- A robot's earthed foot is bolted to a metal base on a welding table. The table and base carry the welding return, up to about 100 V; this part keeps that current out of the robot.
- Datum: the robot's vertical axis.
- Foot: round, 182 mm across, with one side cut flat 74 mm from the axis. It stands on four pads with about 4,300 mm² of contact in all.
- Base: a flat, six-sided raised pad. Three of its sides lie 96 mm from the axis, the three between them 100 mm. The robot's height allows 1 mm between foot and base.
- Four M8 bolts on a 150 mm circle, each in a 12 mm insulating sleeve that passes through. One of the base's 96 mm sides lies midway between two of the bolts. Each pulls 8.7 kN.
- The foot must not settle, or the bolts lose their pull.
- Spatter and metal dust fall beside the foot.
- 500 a year.

Two demands pull against each other: insulation, and a seat that does not creep under bolts. The four bolts press with 35 kN on 4,300 mm², or about 8 MPa. Phenolic laminate bears that without flowing as a soft plastic would, and 1 mm of it is ample for 100 V.

The outline follows the base's whole pad instead of the foot's circle. It reaches 5 mm past the foot at the nearest sides and 9 mm at the others, so spatter beside the sole lands on laminate and not on bare metal. The six corners are rounded to 4 mm.

Four 12 mm holes fit the bolts' sleeves, which also locate the sheet. It is drilled and routed from flat stock; so plain an outline needs no press tool.

The model, in CadQuery:

```python
"""Foot insulator. Covers the frame's whole pad, at least 5 mm beyond the foot, so that no spatter lies on bare metal beside the sole."""

import cadquery as cq

MAGNET_ANGLES = (90, 210, 330)
FRAME_FLAT, FRAME_PAD_R, FRAME_BLEND = 100, 96, 4
FOOT_PCD = 150
INSULATOR_T = 1  # keeps the earthed arm off the table, which is the welding return
BUSH_D = 12


def triangle(flat, angle):
    """A triangular plate, with its flats at the given distance from the centre and a corner at the angle."""
    return (
        cq.Workplane("XY")
        .transformed(rotate=(0, 0, angle))
        .polygon(3, 4 * flat)
        .extrude(INSULATOR_T)
    )


sheet = (
    triangle(FRAME_FLAT, MAGNET_ANGLES[0])
    .intersect(triangle(FRAME_PAD_R, MAGNET_ANGLES[0] + 180))
    .edges("|Z")
    .fillet(FRAME_BLEND)
)

result = (
    sheet.faces(">Z")
    .workplane(origin=(0, 0, 0))
    .polarArray(FOOT_PCD / 2, 45, 360, 4)
    .hole(BUSH_D)
)
```
